Design the ring that keeps an acrylic dome in the bow hatch of a submersible, and that also carries the dome's guard. All sizes are from the hatch's axis. The hatch ring's flat front has an outer radius of 350 mm and twelve M6 threads at radius 344 mm, the first 15° from the horizontal. Flush with that front lies the shoulder of the dome's flange, radius 336 mm; the dome itself rises from it at radius 330 mm and needs 1.5 mm to grow. Three guard tubes, 25 mm across, stand on the retainer at radius 365 mm, at 90°, 210° and 330°. Behind the flange an O-ring of 5.33 mm cord, at radius 330 mm, is squeezed to 4.2 mm and pushes the dome forward with about 7 kN. Surplus cabin pressure can push the dome out with 1 kN, the dome weighs 38.5 kg, and a knock on the guard's tip, 490 mm ahead, may reach 1 kN. Seawater; five a year.

The sea holds the dome in at depth, so this ring only works near the surface and on deck. It is a flat 10 mm plate of 316, laser-cut with its outline in one pass.

The bore has a radius of 331.5 mm, which gives the dome its 1.5 mm and still laps the flange's shoulder by 4.5 mm. The seal's 7 kN (some 3.3 N per millimetre round 2,070 mm), the cabin's 1 kN and the dome's weight make 8.4 kN. That band has 9,400 mm², so they press on the acrylic with 0.9 MPa, which is little for it, and pull on each screw with 700 N.

The guard tubes stand outside the hatch ring, so three ears reach out to 385 mm. They are 46 mm wide, which leaves about 10 mm beside each tube for its weld. The ears lie midway between screws. A 1 kN side knock makes 490 N m. It comes in through three tubes, so one of them can pull with 490 / (1.5 × 0.365) = 900 N, and the two screws beside its ear take nearly all of that: 450 N each, or 1.15 kN with the dome's share. Even if the ear's overhang doubles this to 2.3 kN, it is little for an M6, which in stainless of class 70 stands 9 kN.

The model, in CadQuery:

```python
"""Retainer."""

import cadquery as cq

CLEAR = {3: 3.4, 4: 4.5, 5: 5.5, 6: 6.6, 8: 9, 10: 11, 12: 13.5, 16: 17.5}
RING_R = 350
DOME_R = 330
DOME_PLAY = 1.5
RETAINER_T, RETAINER_PCR, RETAINER_SCREWS = 10, 344, 12
GUARD_R = 365
GUARD_ANGLES = (90, 210, 330)

# ears for the guard
ears = (
    cq.Workplane("XY")
    .polarArray(GUARD_R - 8, GUARD_ANGLES[0], 360, len(GUARD_ANGLES))
    .rect(56, 46)
    .extrude(RETAINER_T)
    .edges("|Z")
    .fillet(16)
)

result = (
    cq.Workplane("XY")
    .circle(RING_R + 2)
    .extrude(RETAINER_T)
    .union(ears)
    .faces(">Z")
    .workplane(origin=(0, 0, 0))
    .circle(DOME_R + DOME_PLAY)
    .cutThruAll()
    .polarArray(RETAINER_PCR, 180 / RETAINER_SCREWS, 360, RETAINER_SCREWS)
    .circle(CLEAR[6] / 2)
    .cutThruAll()
)
```
